- Closes the rear of a telescopic boom's casing and carries the rubber buffer that ends the stroke when the boom shuts.
- Datum: the middle of the casing's underside at its rear edge; x across, z up.
- The casing is a U of 3 mm stainless sheet, 176 mm wide and 116 mm high outside, open at the top.
- A lid covers it and reaches 8 mm past the casing's rear edge. Inside, the lid is 176 mm wide, with its roof at z = 199.5 and both top corners bevelled by about 13 mm. It lifts off upward.
- Buffer: 15 mm diameter with an M6 stud 6 mm long, at x = −19, z = 78, facing forward.
- The drive can press on the buffer with 700 N if a limit switch fails.
- Spray from all sides.
- Yearly need: 60.

One flat plate can do both jobs. It is laser-cut from 3 mm 304, like the casing, so the two weld evenly and are powder-coated together.

It is 174 mm wide, 1 mm inside the casing's outer face on each side, which leaves a small step for the weld. The bottom corners have a 6 mm radius to follow the casing's folds. Above the casing's sides the plate carries on to z = 198.5 with 14 mm bevels, 1 mm short of the lid at the roof and sides and 2 mm at the bevels, so the lid lifts off without scraping its paint and the gap stays too small for much spray.

The buffer's hole is tapped M6 straight into the plate. Three turns of thread are enough, because the 700 N presses the buffer's body against the plate and doesn't pull on the stud. At z = 78 the buffer also lies within the 116 mm where the casing's sides hold the plate.

The part in FreeCAD (millimetres):

```python
"""Boom end. The datum, the middle of the casing's underside at its rear edge, lies at (0, 372, 1362); the boom's front is toward -y."""

import FreeCAD as App
import Part
from FreeCAD import Vector

SHEET = 3
BOOM_X = 88
BOOM_Z = 1362
BOOM_Y = (-637, 372)
LID_Z = (1464, 1563)
LID_T = 1.5
LID_SHOULDER = 14
BUFFER_X = -19
BUFFER_Z = 1440

x, z, c = BOOM_X - 1, LID_Z[1] - LID_T - 1, LID_SHOULDER
y = BOOM_Y[1]

corners = [(-x, BOOM_Z), (x, BOOM_Z), (x, z - c), (x - c, z), (c - x, z), (-x, z - c)]
points = [Vector(u, y, v) for u, v in corners]
plate = Part.Face(Part.makePolygon(points + points[:1])).extrude(Vector(0, SHEET, 0))

# the two lower corners, across the sheet
lower = [e for e in plate.Edges if abs(e.CenterOfMass.z - BOOM_Z) < 1e-4 and abs(e.Length - SHEET) < 1e-4]
plate = plate.makeFillet(6, lower)

bore = Part.makeCylinder(6 / 2, 10, Vector(BUFFER_X, y - 5, BUFFER_Z), Vector(0, 1, 0))

result = plate.cut(bore)
Part.show(result)
```
